- Job: close the top of a pool robot between its carrying handle and its lid, and give the lid's latch something to hook under.
- Datum: floor under the front axle; x rearward, y right, z up, in mm.
- Handle: rear face x = 49; legs from y = ±102 outward, back to x = 68. Fingers need room behind the grip.
- Shell: ledge at z = 190, with an opening within y = ±68 from x = 49.3 and within y = ±97 from x = 66; bay sides y = ±124; two screw bosses at (116, ±108), top z = 206, for 4.2 mm screws.
- Pump hood below, within y = ±47: its roof climbs from z = 180 at x = 52 to 194.5 at x = 99.
- Lid: front edge x = 108, underside z = 236 in the middle.
- Latch: fills a notch in that edge, y = ±72, x = 94 to 116; in the middle its underside climbs from z = 233.5 at the front to 236.5 at x = 108.
- Latch hooks: y = ±58, 9 wide, gripping rearward from x = 116.3 at z = 217. They pull about 10 N together; a palm also presses on the latch.
- Cable, 9 mm, at (83, -90); its 16 mm plug must pass, and then a rubber grommet with an 18 mm neck snaps into the hole.
- Sun, pool water. 60,000 a year.

The cover lies in full sun, so it is ASA, injection moulded with 2.5 mm walls. Its shelf is at z = 220. Toward the handle it drops to the shell's ledge, and a hollow of 50 mm radius makes room for the fingers while staying about 1 mm above the pump hood.

Two wells reach down to the bosses at z = 206 and sink the screw heads. A 2.4 mm sill rises from the shelf and closes the gap under the lid's front edge. Two ribs beside its middle bear the palm that presses on the latch.

The hooks pass through two 7 x 10.5 mm windows. Behind each, the underside slopes 20 degrees down to the window's edge, so an upward pull draws the hook further in. The cable hole is 18 mm, which lets the 16 mm plug through. The outline leaves 0.6 mm to the handle's legs.

CAD program (FreeCAD, mm):

```python
"""Top cover."""

import math
import FreeCAD as App
import Part
from FreeCAD import Vector

SIDES = (-1, 1)  # left, right
FAR = 420  # beyond every piece
WALL = 2.5
DRAFT = 1
FINE = 0.6  # draft of ribs, bores and deep walls
COVE, ROOT = 1.2, 0.6  # radii of inside corners: between walls, and at the roots of ribs
CLEAR = 4.6
WELL = 8.8  # room for a screw's head and its driver
CROWN_X, CROWN_Z, CROWN_R = 95, 241, 900
LID_X = 108
DECK = 5.5
BAY_HALF = 124
LEDGE_Z = 190
HATCH = [(49.3, 68, 1), (66, 68, 3), (66, 97, 4), (142.5, 97, 3), (142.5, 116, 6), (274, 116, 14)]  # half of the opening
JOINT_Z = 120  # below the whole cover: its outline is drawn up from here
HANDLE_HALF, HANDLE_LEG = BAY_HALF - 0.4, 102
LEG_REAR = 68
SHELF_Z, COVER_FRONT, COVER_REAR = 220, HATCH[0][0] + 0.3, 124
COVER_TOP = [(0, LEDGE_Z + WALL, 0), (54, LEDGE_Z + WALL, 8), (70, SHELF_Z, 7), (140, SHELF_Z, 0)]
SCOOP_HALF = 74
SCOOP_END = 32
COVER_SCOOP = (46, 234, 50)  # x and z of its axis, and its radius
COVER_SCREW, COVER_SEAT_Z = (116, 108), 206
SILL_X, SILL_T, REST_X, REST_Y = 105.3, 2.4, 97.5, 40
CABLE_AT = (83, -90)
GROMMET_NECK = 18
LATCH_HALF = 72
LATCH_REAR = 116
LATCH_CROWN = (290, 257.4)
LATCH_Z = 231
CATCH_Y = 58
CATCH_W = 9
CATCH_BITE = 1.5
CATCH_REAR = 121.5
CATCH_ANGLE = 20  # turns the lid's push through the latch's pins, so that it can't open the latch
CRADLE_Y = LATCH_HALF + 3.5
DUCT_HALF = 47
DUCT_NOSE = 110


def slope(angle):
    return math.tan(math.radians(angle))


def rect(x0, x1, y0, y1):
    return [(x0, y0), (x1, y0), (x1, y1), (x0, y1)]


def whole(half):
    """A symmetric outline from its right half."""
    return half + [(p[0], -p[1], *p[2:]) for p in reversed(half)]


def both(places):
    """Each place on the left and on the right."""
    return [(p[0], side * p[1], *p[2:]) for p in places for side in SIDES]


def pair(*shapes):
    """Each feature and its mirror image on the other side."""
    return [*shapes, *(s.mirror(Vector(0, 0, 0), Vector(0, 1, 0)) for s in shapes)]


def below(line):
    return [*line, (line[-1][0], -FAR, 0), (line[0][0], -FAR, 0)]


def outline(points, inset=0):
    """A closed outline, moved in by inset. Its corners are rounded to a point's third number."""
    ring = list(zip(points[-1:] + points[:-1], points, points[1:] + points[:1]))
    hand = math.copysign(1, sum(b[0] * c[1] - c[0] * b[1] for _, b, c in ring))
    corners = []
    for a, b, c in ring:
        come = Vector(b[0] - a[0], b[1] - a[1], 0).normalize()
        go = Vector(c[0] - b[0], c[1] - b[1], 0).normalize()
        turn = math.atan2(come.cross(go).z, come.dot(go))
        inward = Vector(0, 0, hand).cross(come + go).normalize()
        tip = Vector(b[0], b[1], 0) + inward * (inset / math.cos(turn / 2))
        radius = b[2] if len(b) > 2 else 0
        if radius:
            radius = max(radius - inset * math.copysign(1, hand * turn), 0.3)
            reach, sag = radius * math.tan(abs(turn) / 2), radius / math.cos(turn / 2) - radius
            corners.append((tip - come * reach, tip + (go - come).normalize() * sag, tip + go * reach))
        else:
            corners.append((tip,))
    edges = []
    for here, following in zip(corners, corners[1:] + corners[:1]):
        if len(here) == 3:
            edges.append(Part.Arc(*here).toShape())
        edges.append(Part.LineSegment(here[-1], following[0]).toShape())
    return Part.Wire(edges)


def block(points, z0, z1, draft=DRAFT):
    """An outline drawn from z0 to z1, narrowing by the draft."""
    foot = outline(points).translated(Vector(0, 0, z0))
    if not draft:
        return Part.Face(foot).extrude(Vector(0, 0, z1 - z0))
    head = outline(points, (z1 - z0) * slope(draft)).translated(Vector(0, 0, z1))
    return Part.makeLoft([foot, head], True, True)


def sideways(points, y0=-FAR, y1=FAR, inset=0):
    """An outline in x and z, drawn from y0 to y1."""
    face = Part.Face(outline(points, inset))
    face.rotate(Vector(0, 0, 0), Vector(1, 0, 0), 90)
    face.translate(Vector(0, y0, 0))
    return face.extrude(Vector(0, y1 - y0, 0))


def peg(at, d, length, draft=FINE):
    """A round boss or core pin of diameter d at its foot."""
    return Part.makeCone(d / 2, d / 2 - length * slope(draft), length, Vector(*at))


def roots(part, z, x0=0):
    """The edges behind x0 in which walls, ribs and bosses stand on the face at this height."""
    return [e for e in part.Edges
            if x0 < e.CenterOfMass.x < COVER_REAR and abs(e.CenterOfMass.y) < BAY_HALF
            and all(abs(p.z - z) < 0.01 for p in e.discretize(3))]


def crown(under=0, apex=(CROWN_X, CROWN_Z)):
    """The ball whose top is the lid's face."""
    ball = Part.makeSphere(CROWN_R - under)
    # poles to the sides and seam at the bottom, so that the top is one clean face
    turn = App.Rotation(Vector(0, 0, 1), 90) * App.Rotation(Vector(0, 1, 0), 90)
    ball.Placement = App.Placement(Vector(apex[0], 0, apex[1] - CROWN_R), turn)
    return ball


def scoop(x, z, r, under):
    """A hollow for the fingers, rounded at both ends."""
    half, end = SCOOP_HALF + under, SCOOP_END + under
    section = Part.Face(outline([(0, -half, 0), (r + under, -half, end), (r + under, half, end), (0, half, 0)]))
    hollow = section.revolve(Vector(0, 0, 0), Vector(0, 1, 0), 360)
    hollow.rotate(Vector(0, 0, 0), Vector(0, 1, 0), -90)  # seam at the top, clear of the cover
    hollow.translate(Vector(x, 0, z))
    return hollow


def well_room(x, y, floor, top):
    """The hollow of a screw well."""
    return peg((x, y, floor), WELL, top - floor, -FINE)


def cover_form(under):
    return sideways(below(COVER_TOP), inset=under).cut(scoop(*COVER_SCOOP, under))


def cover_plan():
    catch = [(CATCH_REAR, CATCH_Y + CATCH_W / 2 + 3, 1), (CATCH_REAR, DUCT_HALF + 1, 1), (DUCT_NOSE - 2, DUCT_HALF + 1, 4)]
    return whole([(COVER_FRONT, HANDLE_LEG - 0.6, 2), (LEG_REAR + 0.6, HANDLE_LEG - 0.6, 1), (LEG_REAR + 0.6, HANDLE_HALF, 1),
                  (COVER_REAR, HANDLE_HALF, 3), (COVER_REAR, CRADLE_Y + 6, 2), (LATCH_REAR - 0.5, CRADLE_Y + 6, 2), (LATCH_REAR - 0.5, CATCH_Y + CATCH_W / 2 + 3, 1), *catch])


def make_top_cover():
    # closes the gap under the lid's front edge
    sill = block(rect(SILL_X, SILL_X + SILL_T, -HANDLE_HALF + 1, HANDLE_HALF - 1), SHELF_Z - 1, CROWN_Z)
    sill = sill.common(crown(DECK))
    sill = sill.cut(pair(block(rect(REST_X, LID_X, LATCH_HALF - 4.6, LATCH_HALF - 0.6), LATCH_Z - 0.2, CROWN_Z, 0)))  # for the latch's skirt
    sill = sill.cut(pair(block(rect(LID_X - 1.1, LID_X + 1, CRADLE_Y - 2, CRADLE_Y + 2), SHELF_Z + 2, CROWN_Z, -DRAFT)))  # for the cradles of its pins
    rest = block(rect(REST_X, SILL_X + 1, REST_Y - 1, REST_Y + 1), SHELF_Z - 1, CROWN_Z).common(crown(2.7, LATCH_CROWN))
    sill = sill.multiFuse(pair(rest)).removeSplitter()  # these bear a hand that presses on the latch

    edge, under = LATCH_REAR + 0.3, SHELF_Z - WALL
    lip = sideways([(edge, under - CATCH_BITE * slope(CATCH_ANGLE)), (edge + CATCH_BITE, under), (edge + CATCH_BITE, SHELF_Z - 1), (edge, SHELF_Z - 1)], CATCH_Y - CATCH_W / 2, CATCH_Y + CATCH_W / 2)

    cover = cover_form(0).cut(cover_form(WALL))
    cover = cover.fuse(sill).removeSplitter()
    pegs = [peg((x, y, COVER_SEAT_Z), WELL + 4.2, SHELF_Z - 1 - COVER_SEAT_Z, -FINE) for x, y in both([COVER_SCREW])]
    cover = cover.multiFuse(pegs).removeSplitter()
    cover = cover.makeFillet(ROOT, roots(cover, SHELF_Z, REST_X - 1))
    cover = cover.makeFillet(COVE, roots(cover, under))
    cover = cover.common(block(cover_plan(), JOINT_Z, CROWN_Z, 0))
    cover = cover.cut([well_room(x, y, COVER_SEAT_Z + WALL, SHELF_Z + 1) for x, y in both([COVER_SCREW])])

    foot, depth = COVER_SEAT_Z - 1, SHELF_Z + 2 - COVER_SEAT_Z
    holes = [Part.makeCylinder(GROMMET_NECK / 2, depth, Vector(*CABLE_AT, foot))]
    holes += [Part.makeCylinder(CLEAR / 2, depth, Vector(x, y, foot)) for x, y in both([COVER_SCREW])]
    holes += [Part.makeBox(7, CATCH_W + 1.5, depth, Vector(x - 7, y - (CATCH_W + 1.5) / 2, foot))
              for x, y in both([(edge, CATCH_Y)])]  # the latch's hooks pass here
    cover = cover.cut(holes)
    return cover.multiFuse(pair(lip)).removeSplitter()


result = make_top_cover()
Part.show(result)
```
